A motor controller board sits on the flat end of each joint motor's aluminium housing in a humanoid robot. This part lies between the two and leads the board's heat into the housing.

- Housing end: a ring, 40 mm outside and 23 mm inside. A 0.5 mm chamfer on its rim leaves a flat face 39 mm across.
- Board: 50 mm across, held by two M2.5 screws on a 33 mm circle, on the x axis.
- Motor leads pass through two 6 mm holes in the housing, countersunk to 7 mm at this face. Seen from the board, they lie at (0, -15.5) and (-12.5, 9.1) mm from the centre.
- A sensor chip under the board looks through the centre at a magnet; keep the 23 mm bore open.
- Heat: allow for 5 W.
- It must insulate the board's copper, at up to 58 V, from the housing.
- 240 a year.

The part must conduct heat but not current, and follow two faces that are never quite flat. Soft silicone sheet does all three. It is cut by laser, which needs no die and makes the small holes in the same pass.

The pad covers the whole ring, 40 mm by 23 mm, since every bit of area helps. Less its four holes, about 770 mm² remain; about 690 mm² of that touch the housing, within its chamfer and outside the countersinks. At 0.5 mm thick, and with a modest 1 W/mK, it has 0.73 K/W, so 5 W warm the board by about 3.6 K over the housing. A thicker pad would only add to that.

The screw holes are 2.9 mm, so that the M2.5 screws don't drag the sheet. The lead holes are 6 mm, as in the housing. They leave 1 mm of sheet toward the bore and 1.5 mm toward the rim. That is narrow, but the pad is clamped and carries no load.

The part in FreeCAD (millimetres):

```python
"""Thermal pad."""

import math
import FreeCAD as App
import Part
from FreeCAD import Vector

BOSS_D = 40
BOARD_HOLES = 33
LEAD_HOLE = 6
LEAD_RADIUS = 15.5
PHASE_ANGLE = 90
SENSOR_ANGLE = 216
PAD = 0.5  # thermal pad under each drive board


def polar(radius, angle):
    return Vector(radius * math.cos(math.radians(angle)), radius * math.sin(math.radians(angle)), 0)


pad = Part.makeCylinder(BOSS_D / 2, PAD)
holes = [Part.makeCylinder(11.5, PAD)]
for angle in (0, 180):
    holes.append(Part.makeCylinder(1.45, PAD, polar(BOARD_HOLES / 2, angle)))
for angle in (-PHASE_ANGLE, -SENSOR_ANGLE):
    holes.append(Part.makeCylinder(LEAD_HOLE / 2, PAD, polar(LEAD_RADIUS, angle)))
pad = pad.cut(holes)

result = pad
Part.show(result)
```
